- Carries a 150 kg laboratory cabinet on two levelling feet; one part lies under the front of the cabinet, one under the rear.
- Datum: underside of the cabinet's steel base plate, at mid-width. The part lies against this plate.
- Side rails of the frame, 40 mm wide, stand against its ends at x = ±345 mm. The weight comes down their middles, at ±365 mm, and reaches the part through the plate.
- M12 feet stand at x = ±315 mm. An M12 weld nut DIN 929, 10 mm high, is welded under the part at each foot. Its centring collar, 14.8 mm across, points up into the part's hole.
- The foot's stud ends 9 mm below the datum. Its hexagon begins 46 mm below, and the nut must stay above that.
- Worst load: the cabinet rocks on two feet, 740 N each.
- Dry indoor floor. 200 a year.

The weight comes down 50 mm outboard of each foot, so the part sees up to 740 N × 50 mm = 37 Nm. A 40 × 30 × 3 mm rectangular tube in S235 carries this with about 17 MPa at its weakest section, through the foot's hole. It is sawn square to 690 mm, which fills the space between the side rails, and it is welded to the plate above.

Lying flat, it is 30 mm high. Plate to nut underside is then 40 mm, which leaves 6 mm above the foot's hexagon.

Only the lower wall is drilled, 15 mm at each foot, so the nut's 14.8 mm collar enters with 0.1 mm all round, and the nut lies flat for welding and carries the load. A hole of 13.5 mm would pass the M12 stud, but it is 1.3 mm too small for the collar. The upper wall stays whole. The stud ends 6 mm under it, which is the room left for screwing the foot further in.

The model, in CadQuery:

```python
"""Foot rail. The origin is the middle of the tube, 15 mm below the underside of the base plate; z points up."""

import cadquery as cq

POST, RAIL_H, TUBE_WALL, TUBE_R = 40, 30, 3, 5      # welded frame
FRAME_X = 365
FOOT_X = 315

CROSS_RAIL_X = FRAME_X - POST / 2

bore = (
    cq.Workplane("XY")
    .box(2 * CROSS_RAIL_X, POST - 2 * TUBE_WALL, RAIL_H - 2 * TUBE_WALL)
    .edges("|X")
    .fillet(TUBE_R - TUBE_WALL)
)

rail = (
    cq.Workplane("XY")
    .box(2 * CROSS_RAIL_X, POST, RAIL_H)
    .edges("|X")
    .fillet(TUBE_R)
    .cut(bore)
)

holes = (
    cq.Workplane("XY", origin=(0, 0, -RAIL_H / 2))
    .pushPoints([(s * FOOT_X, 0) for s in (-1, 1)])
    .circle(15 / 2)
    .extrude(TUBE_WALL)
)
rail = rail.cut(holes)     # takes the weld nut's 14.8 collar

result = rail
```
